When a hoist's screw brake is opened by hand, something on the shaft must stop the change gear after about 1 mm, which is 30 degrees on its thread of 12 mm lead, yet never keep it from closing further as the linings wear. The part sits on a 14.4 mm hexagon, 9.5 mm long, between a shaft shoulder and a 28 mm washer, and must let the fitter set the opening in steps of about 1 mm. Measured from that shoulder, the gear's recess has its floor 2.2 mm behind and its mouth 6 mm in front, and moves 1 mm forward on opening; in it a 40 degree wide stop, flush with the mouth, starts at a radius of 13.2 mm, screw bosses begin at 20 mm, and a handwheel with a 40.5 mm hole surrounds the front end. A hard pull on the lever can drive 152 N m through the stop, dust gets in from the front, and the yearly number is 6,000.

Fine setting on a six-sided shaft is the main demand. A plain hexagon hole would give steps of 60 degrees, or 2 mm of opening. Two hexagons turned by 30 degrees make a twelve-point hole, and each step is 12 mm × 30 / 360 = 1 mm.

One lug, 40 degrees wide, reaches from the 25 mm hub to a radius of 19 mm. It overlaps the gear's stop and passes 1 mm inside the screw bosses. Lug and stop take up 80 degrees and the opening 30, so 250 degrees stay free for the gear to close as the linings wear.

At the stop, 152 N m / 0.0165 m = 9.2 kN shears the lug's foot of 8.5 x 10 mm with 108 MPa. Acting 4 mm outside the foot, it also bends it with 9,200 N × 4 mm / (10 × 8.5² / 6 mm³) = 306 MPa, less than half the yield strength of hardened 42CrMo4. The hub keeps 4.1 mm of wall outside the hole's points.

A 2 mm disc at the front fills most of the handwheel's hole and keeps coarse dirt off the thread behind.

Lug, hub and disc come in one investment casting of 42CrMo4. The hole is drilled and broached, and the cam is then hardened.

The model, in build123d:

```python
"""Stop cam."""

import math
from build123d import *

CAM_T = 2
CAM_L = 10
CAM_HEX = 14.4
CAM_HUB_R = 12.5
CAM_R = 19
LUG_HALF = 20
LUG_AT = 70


def polar(r, degrees):
    return r * math.cos(math.radians(degrees)), r * math.sin(math.radians(degrees))


def both(half, across="x"):
    """Corners on one side of an axis, and their mirror images."""
    other = [(x, -y, *r) if across == "x" else (-x, y, *r) for x, y, *r in half]
    return [*half, *(c for c in other[::-1] if c not in half)]


def outline(corners):
    """A polygon of corners (x, y) or (x, y, radius)."""
    points, edges, ends = [Vector(c[:2]) for c in corners], [], []
    for corner, before, at, after in zip(corners, points[-1:] + points, points, points[1:] + points):
        a, b, radius = (before - at).normalized(), (after - at).normalized(), sum(corner[2:])
        cut = radius / math.tan(math.radians(a.get_angle(b) / 2))
        ends.append((at + a * cut, at + b * cut))
        if radius:
            edges.append(Edge.make_tangent_arc(at + a * cut, -a, at + b * cut))
    edges += [Edge.make_line(a[1], b[0]) for a, b in zip(ends, ends[1:] + ends) if (a[1] - b[0]).length > 1e-6]
    face = Face(Wire(edges))
    return face if face.normal_at().Z > 0 else -face


def stop_cam_casting():
    with BuildPart() as p:
        with BuildSketch() as s:
            add(outline(both([(0, 0), polar(2 * CAM_R, LUG_HALF)])))
            Circle(CAM_R, mode=Mode.INTERSECT)
            Circle(CAM_HUB_R)
            fillet(s.vertices().filter_by(lambda v: 0 < v.X < CAM_HUB_R), 1)
        extrude(amount=CAM_L)
        with Locations((0, 0, CAM_L - CAM_T / 2)):
            Cylinder(CAM_R, CAM_T)
    return p.part


def stop_cam_bore():
    """Twelve points, so that the brake's opening is set in steps of 30 degrees."""
    with BuildSketch() as s:
        for turn in (0, 30):
            RegularPolygon(CAM_HEX / 2 + 0.06, 6, major_radius=False, rotation=turn - LUG_AT)
    return s.sketch


with BuildPart() as p:
    add(stop_cam_casting())
    extrude(stop_cam_bore(), CAM_L, mode=Mode.SUBTRACT)

result = p.part
```
